Each of two moving seal heads needs one of these, 800 a year, to hold the gear motor that drives its press crank. With x from the head's middle, y back from the seal line and z up from the carriage, the carriage has M3 threads at (±18, 26); the motor's front face is at y 38, its shaft at x 0, z 22 with a 12 mm boss, and its four M3 threads lie on a 31 mm circle about x 7, z 22, 30 degrees either side of vertical; its gearbox is 37 mm across. The crank's push acts at y 14: up to 69 N at mid-stroke, from 0.55 N m on a throw of 8 mm, and far more near dead centre if the seal is blocked. A slotted sensor mounts at x -19, with its peg at z 34 and M3 screw at z 27, and needs its lead brought through from the rear; a clamp for the head's ribbon cable needs two M3 threads 11 mm apart across y 119, at x -5, z 40.

Motor, sensor and cable clamp all hang on one folded piece of 2 mm S500MC, so nothing has to be aligned at assembly.

The foot is 52 mm wide and screws down in front of the motor. The upright face behind it takes the push at a lever of 23 mm: 69 N x 23 mm over the 45 mm of sheet left beside the lower motor holes is 53 MPa, well below yield. A seal blocked near dead centre is worse: DC01 may yield at 140 MPa, here 183 N, and the motor can exceed that in the last 0.6 mm of the stroke, so a face of DC01 could bend. The sheet is therefore S500MC, which takes the same folds and yields only at 655 N, a push reached in the last 0.04 mm.

The face has a 12.3 mm hole for the boss, four clearance holes, the sensor's two holes, and a 6 mm grommet hole beside the shaft for the lead.

The ribbon's clamp lies 81 mm behind the face, and a separate arm would need its own screws. Instead the face's upper left corner folds back as a boom, 38 to 40 mm up. It starts beside the gearbox and narrows to 10 mm at the clamp. A slot 2 mm wide frees its bend from the rest of the face. The sensor's peg hole ends only 0.9 mm below that bend, and folding would pull it out of round, so it is left out of the blank and drilled after folding, from the front, where the boom is out of the drill's way. Tapping and zinc plating follow.

The model, in FreeCAD:

```python
"""Motor bracket. Its boom carries the moving end of the head's ribbon."""

import math
import FreeCAD as App
import Part
from FreeCAD import Vector

PLATE = 2  # S500MC; DC01 could bend when a seal is blocked
M3 = 3
CLEAR = 3.4
PEG_HOLE = 2.2
SMALL_GROMMET = 6
SIDES = (-1, 1)
SEAL_Y = 276
DECK_Z = 200
BLOCK_H = 13
CARRIAGE_Z = DECK_Z + BLOCK_H
HEAD_HALF = 26
TAIL_T = 5
CRANK_Z = 240
GEAR_Y = 38
GEAR_OFFSET = 7
GEAR_RING = 31
BRACKET_SCREW = (18, 26)
FLAG_X = -19
FLAG_Z = 252
GEAR_Z = CRANK_Z - CARRIAGE_Z - TAIL_T  # above the motor bracket's foot
GATE_Z = FLAG_Z - CARRIAGE_Z - TAIL_T
LEAD_HOLE = (FLAG_X + 4.5, GEAR_Z - 9)
GATE_SCREW = 7
TROUGH_Y = 395
GRIP = (8, 18, 3)
GRIP_PITCH = 11
GRIP_X = -5
BRACKET_H, BOOM_ROOT, BOOM_HALF = GEAR_Z + 18, -14, 5  # the boom reaches back to the ribbon's clamp
UP = Vector(0, 0, 1)
DOWN = Vector(0, 0, -1)
REAR = Vector(0, 1, 0)
FRONT = Vector(0, -1, 0)


def flange(start, end, back, up, height, t, corner=0):
    """A leg folded square to a sheet. Their outer faces meet from start to end; the sheet lies toward back, from 2 t on. Height 0 gives the bend alone."""
    def at(u, v):
        return start + back * u + up * v

    inner = 2 * t - t * math.sqrt(0.5)
    outer = 2 * t - 2 * t * math.sqrt(0.5)
    tip = [at(t, height), at(0, height)] if height else []
    edges = [
        Part.makeLine(at(2 * t, 0), at(2 * t, t)),
        Part.Arc(at(2 * t, t), at(inner, inner), at(t, 2 * t)).toShape(),
        *Part.makePolygon([at(t, 2 * t), *tip, at(0, 2 * t)]).Edges,
        Part.Arc(at(0, 2 * t), at(outer, outer), at(2 * t, 0)).toShape(),
    ]
    leg = Part.Face(Part.Wire(edges)).extrude(end - start)
    if corner:
        leg = leg.makeFillet(corner, [
            e for e in leg.Edges
            if abs((e.CenterOfMass - start).dot(up) - height) < 0.01 and abs(e.Length - t) < 0.01
        ])
    return leg


def drill(x, z, d):
    """A cutter through the upright leg."""
    return Part.makeCylinder(d / 2, PLATE, Vector(x, GEAR_Y, z), FRONT)


GEAR_SCREWS = [(GEAR_OFFSET + GEAR_RING / 2 * math.cos(math.radians(a)), GEAR_RING / 2 * math.sin(math.radians(a))) for a in (60, 120, 240, 300)]

face, lane, end = GEAR_Y - PLATE, TROUGH_Y - SEAL_Y, GRIP[1] / 2 + 1

foot = Part.makeBox(2 * HEAD_HALF, GEAR_Y - 2 * PLATE - 20, PLATE, Vector(-HEAD_HALF, 20, 0))
foot = foot.makeFillet(2, [e for e in foot.Edges if abs(e.CenterOfMass.y - 20) < 0.01 and abs(e.Length - PLATE) < 0.01])
foot = foot.cut([Part.makeCylinder(CLEAR / 2, PLATE, Vector(side * BRACKET_SCREW[0], BRACKET_SCREW[1], 0)) for side in SIDES])

leg = flange(Vector(-HEAD_HALF, GEAR_Y, 0), Vector(HEAD_HALF, GEAR_Y, 0), FRONT, UP, BRACKET_H, PLATE, corner=3)
leg = leg.cut([
    Part.makeBox(BOOM_ROOT + HEAD_HALF, PLATE, 2 * PLATE, Vector(-HEAD_HALF, face, BRACKET_H - 2 * PLATE)),
    Part.makeBox(PLATE, PLATE, 2 * PLATE + 1, Vector(BOOM_ROOT, face, BRACKET_H - 2 * PLATE - 1)),  # bend relief
    drill(0, GEAR_Z, 12.3),  # the gear motor's boss
    *[drill(x, GEAR_Z + z, CLEAR) for x, z in GEAR_SCREWS],
    drill(FLAG_X, GATE_Z - GATE_SCREW, M3),
    drill(*LEAD_HOLE, SMALL_GROMMET),
])

bend = flange(Vector(-HEAD_HALF, face, BRACKET_H), Vector(BOOM_ROOT, face, BRACKET_H), DOWN, REAR, 0, PLATE)

left, right, root = GRIP_X - BOOM_HALF, GRIP_X + BOOM_HALF, face + 2 * PLATE
corners = [
    (-HEAD_HALF, root), (-HEAD_HALF, root + 8), (left, lane - end), (left, lane + end),
    (right, lane + end), (right, lane - end), (BOOM_ROOT, root + 8), (BOOM_ROOT, root),
]
profile = Part.makePolygon([Vector(x, y, BRACKET_H - PLATE) for x, y in corners + corners[:1]])
boom = Part.Face(profile).extrude(UP * PLATE)
boom = boom.makeFillet(2, [e for e in boom.Edges if abs(e.CenterOfMass.y - lane - end) < 0.01 and abs(e.Length - PLATE) < 0.01])
boom = boom.cut([
    Part.makeCylinder(M3 / 2, PLATE, Vector(GRIP_X, lane + side * GRIP_PITCH / 2, BRACKET_H - PLATE))
    for side in SIDES
])

bracket = foot.multiFuse([leg, bend, boom]).removeSplitter()
# the sensor's peg hole, drilled after folding: it lies close to the boom's bend
bracket = bracket.cut(drill(FLAG_X, GATE_Z, PEG_HOLE))

result = bracket
Part.show(result)
```
